Please design the sliding spindle of a 10 mm dial indicator. It carries the contact point and drives the gear train. Heights are along its axis, from the dial's centre, up positive, at rest; it rises 10.5 mm.

- Guides: 4 H5 bores at −46.5 to −40 and 24 to 30.5, run dry.
- Pinion on the left: 10 teeth, module 0.3, 25°, shifted +0.4, 3.6 mm wide, axis at 10.43 and 3.32 mm from the spindle's axis.
- Contact point: seats at −63, M2.5, thread up to 5 mm.
- Cap: seats at 32.4, M2.5, 4.5 mm stud.
- Guide pin: M2, from the right at −4.
- Stop pin: bought, 1.5 × 8 mm, front to back at 8.75, within 0.5 mm of the axis. It takes a 100 N push from the tip.

Yearly need: 20,000.

Wear on the guides and teeth decides the material: 420 stainless, hardened to about 50 HRC. Threads, cross holes and rack are cut soft, then the outside is ground centreless to 3.992 mm, leaving 0.008 mm of play at least.

The rack has 16 gaps, enough to keep nearly two pitches spare at both ends of travel. Its top edge rises to about 23.2, still 0.8 mm short of the upper guide, so no tooth scrapes the bore.

The stop pin's hole crosses the rack's length. I set it 0.25 mm off the axis, away from the teeth, which leaves 0.8 mm of steel to their roots instead of 0.6.

The weakest section is at the M2 cross hole, about 4.9 mm². The 100 N push gives 20 MPa there, so strength is no concern. Both ends are tapped M2.5, 6 mm deep, so a 5 mm contact thread never bottoms.

CAD program (FreeCAD, mm):

```python
"""Spindle."""

import FreeCAD as App
import Part
from FreeCAD import Vector
from math import pi, radians, sqrt, tan

CENTRE_HEIGHT = 70
STROKE = 10.5                                             # 10 of range and 0.5 of overtravel
EDGE = 0.2
FINE_PLAY = 0.008                                         # least play of the dry spindle in its lapped guides
PITCH = {1.6: 0.35, 2: 0.4, 2.5: 0.45, 3: 0.5}            # ISO metric coarse threads
SPOT_Y = 27
BUSH_H = 3.5
SPIGOT_L = 7
GUIDE_BORE = 4
SPINDLE_D = GUIDE_BORE - FINE_PLAY
BUFFER_CORD = 1.9
STOP_D = 1.5
STOP_X = 0.25
STOP_Y = SPOT_Y - SPIGOT_L - STROKE - STOP_D / 2
END_M = 2.5
END_TAP = 6
POINT_L = 7
SPINDLE_FOOT, SPINDLE_TOP = POINT_L - CENTRE_HEIGHT, SPOT_Y + BUSH_H + BUFFER_CORD
MODULE, PRESSURE, BACKLASH = 0.3, 25, 0.03
RACK_TEETH = 10
DRIVE_TEETH = 66
CENTRE_TEETH = 7
SHIFT = 0.4
RACK_PITCH = pi * MODULE
RACK_LINE = GUIDE_BORE / 2 - MODULE
RACK_GAPS = range(-13, 3)
PINION_X = -RACK_LINE - MODULE * (RACK_TEETH / 2 + SHIFT)
PINION_AT = (PINION_X, sqrt((MODULE * (DRIVE_TEETH + CENTRE_TEETH) / 2)**2 - PINION_X**2))
PIN_Y = -4
PIN_M = 2


def drill_depth(m, thread):
    return thread + 2 * PITCH[m]


def tapped(part, end, inward, m, thread):
    """A blind tapped hole, into the end face at the height end."""
    at = Vector(0, 0, end)
    drill = Part.makeCylinder((m - PITCH[m]) / 2, drill_depth(m, thread), at, inward)
    return part.cut(drill.fuse(Part.makeCylinder(m / 2, thread, at, inward)))


slope, depth = tan(radians(PRESSURE)), 1.25 * MODULE
gap = RACK_PITCH / 2 + BACKLASH

spindle = Part.makeCylinder(SPINDLE_D / 2, SPINDLE_TOP - SPINDLE_FOOT, Vector(0, 0, SPINDLE_FOOT))
spindle = spindle.makeChamfer(EDGE, [e for e in spindle.Edges if isinstance(e.Curve, Part.Circle)])

rack_gap = Part.Face(Part.makePolygon([
    Vector(x, -SPINDLE_D, z) for x, z in (
        (-depth, gap / 2 + depth * slope), (-depth, -gap / 2 - depth * slope),
        (depth, -gap / 2 + depth * slope), (depth, gap / 2 - depth * slope),
        (-depth, gap / 2 + depth * slope),
    )
])).extrude(Vector(0, 2 * SPINDLE_D, 0))
spindle = spindle.cut([
    rack_gap.translated(Vector(-RACK_LINE, 0, PINION_AT[1] + k * RACK_PITCH)) for k in RACK_GAPS
])

for end, inward in ((SPINDLE_TOP, Vector(0, 0, -1)), (SPINDLE_FOOT, Vector(0, 0, 1))):
    spindle = tapped(spindle, end, inward, END_M, END_TAP)

pin_hole = Part.makeCylinder(PIN_M / 2, 2 * SPINDLE_D, Vector(-SPINDLE_D, 0, PIN_Y), Vector(1, 0, 0))
stop_hole = Part.makeCylinder(STOP_D / 2, 2 * SPINDLE_D, Vector(STOP_X, -SPINDLE_D, STOP_Y), Vector(0, 1, 0))

result = spindle.cut(pin_hole).cut(stop_hole)
Part.show(result)
```
